Each arm of a robot hangs on a hollow shaft that leaves the chest sideways. This part carries the shaft's bearings in the chest's side plate. Datum: the shaft's axis and the plate's inner face.

- Plate: 5 mm thick, hole 44.2 mm, four M3 clearance holes on a 51 mm circle. The screws come from outside.
- Two ball bearings 25 x 37 x 7 mm. The outer one ends 12 mm outside the datum face; the inner one begins 18 mm inside it, with a little axial play.
- The outer bearing is pressed in from outside, the inner one from inside. The shaft is tight in the outer one and slides in the inner one; the gear's hub is screwed against the shaft's end, 18 mm inside the datum face.
- A gear turns 21 mm inside the datum face, and a shaft flange 13 mm outside it.
- Load: 7.5 N m of overhang and 32 N of weight, turning slowly. At stall the gear's teeth, 24 mm inside the datum face, add 710 N across the shaft.
- Ten a year.

Everything here is round and must share one axis, so the housing is turned from aluminium 6061.

It is a 30 mm long sleeve, 44 mm in diameter, which passes through the plate. Using the full length between gear and shaft flange puts the bearings' middles about 23 mm apart. The overhang then loads them with 7.5 / 0.023 = 330 N, where two bearings side by side, 7 mm apart, would see over 1,000 N. At stall the gear adds about 710 x 32 / 23 = 990 N on the inner one.

Each seat is bored 36.98 mm for a light press fit, with a 0.3 mm lead-in. Between them the bore narrows to 34 mm, a 1.5 mm shoulder against each outer ring. The inner seat is 7.1 mm deep, so that bearing, pressed home, stands 0.1 mm clear of the gear's hub. The hub stops on the shaft's end, so tightening the gear can't force the two bearings against each other, and the shaft, which slides in the inner one, doesn't drag its ring along.

A 58 mm flange, 5 mm thick, lies against the plate's inner face. Its four holes are tapped M3 right through, so no nuts are needed inside the chest.

The model, in CadQuery:

```python
"""Pitch housing. z runs outward along the shaft's axis from the housing's inner end, 18 mm inside the plate's inner face; SIDE_X and HOUSING_X are that face and that end, from the chest's middle."""

import cadquery as cq

LEAD_IN = 0.3
SEAT_PRESS = 0.02
PITCH_BEARING = (25, 37, 7)
SIDE_X = 78
HOUSING_D, HOUSING_L, HOUSING_X, HOUSING_FLANGE, HOUSING_RING = 44, 30, 60, 58, 51
BEARING_FLOAT = 0.1

seat, width, c = (PITCH_BEARING[1] - SEAT_PRESS) / 2, PITCH_BEARING[2], LEAD_IN
r, flange, face, shoulder = HOUSING_D / 2, HOUSING_FLANGE / 2, SIDE_X - HOUSING_X, PITCH_BEARING[1] / 2 - 1.5
housing = (
    cq.Workplane("XZ")
    .polyline([(seat + c, 0), (r - c, 0), (r, c), (r, face - 5), (flange - c, face - 5), (flange, face - 5 + c), (flange, face - c), (flange - c, face), (r, face), (r, HOUSING_L - 0.5), (r - 0.5, HOUSING_L),
               (seat + c, HOUSING_L), (seat, HOUSING_L - c), (seat, HOUSING_L - width), (shoulder, HOUSING_L - width), (shoulder, width + BEARING_FLOAT), (seat, width + BEARING_FLOAT), (seat, c)])
    .close()
    .revolve(360, (0, 0), (0, 1))
    .copyWorkplane(cq.Workplane("XY", origin=(0, 0, face)))
    .polarArray(HOUSING_RING / 2, 45, 360, 4)
    .hole(3, 5)
)

result = housing
```
